Two heating elements end at two M6 bolts on the inside of an aluminium wall. Design the conductor that joins them there. With the lower bolt as origin, the upper one is 30 mm along the wall and 14.5 mm up.

On each bolt, a mica washer 16 mm across and 1 mm thick lies on the wall. The element's flat end, 11 mm wide, must lie with its near face 2.0 mm from the wall, and your piece goes between the two. A 14.2 mm bolt flange clamps the stack with 7.5 kN.

It carries 93 A for 30 s at a time in damp intake air. It must stay 0.8 mm or more from the wall, which is earthed. 20,000 a year.

A flat strip fits: the mica takes 1 mm of the 2 mm, so the link is 1 mm thick and also stands 1 mm off the wall between the bolts.

It is blanked from brass C260 and nickel plated, for clean contact faces in damp air. The holes are 6.4 mm, at √(30² + 14.5²) = 33.3 mm centres.

A width of 14 mm with round ends makes each end a full washer under the bolt's flange, and keeps its edge 1 mm inside the mica's. The section of 14 mm² carries 6.6 A/mm². At 0.062 ohm mm²/m the resistance between the bolts is 0.15 milliohm, so the link makes only 1.3 W.

CAD program (OpenSCAD, mm):

```openscad
// Link, laid flat: the origin is midway between the two holes, whose line lies along X, with the lower bolt's hole at -X.

$fn = 96;

stud_y = 15;
row_pitch = 14.5;
washer_bore = 6.4;
washer_t = 1;
link_w = 14;
link_t = washer_t;
link_span = norm([2 * stud_y, row_pitch]);

module link() {
    linear_extrude(link_t)
        difference() {
            hull()
                for (x = [-1, 1] * link_span / 2)
                    translate([x, 0])
                        circle(d = link_w);
            for (x = [-1, 1] * link_span / 2)
                translate([x, 0])
                    circle(d = washer_bore);
        }
}

link();
```
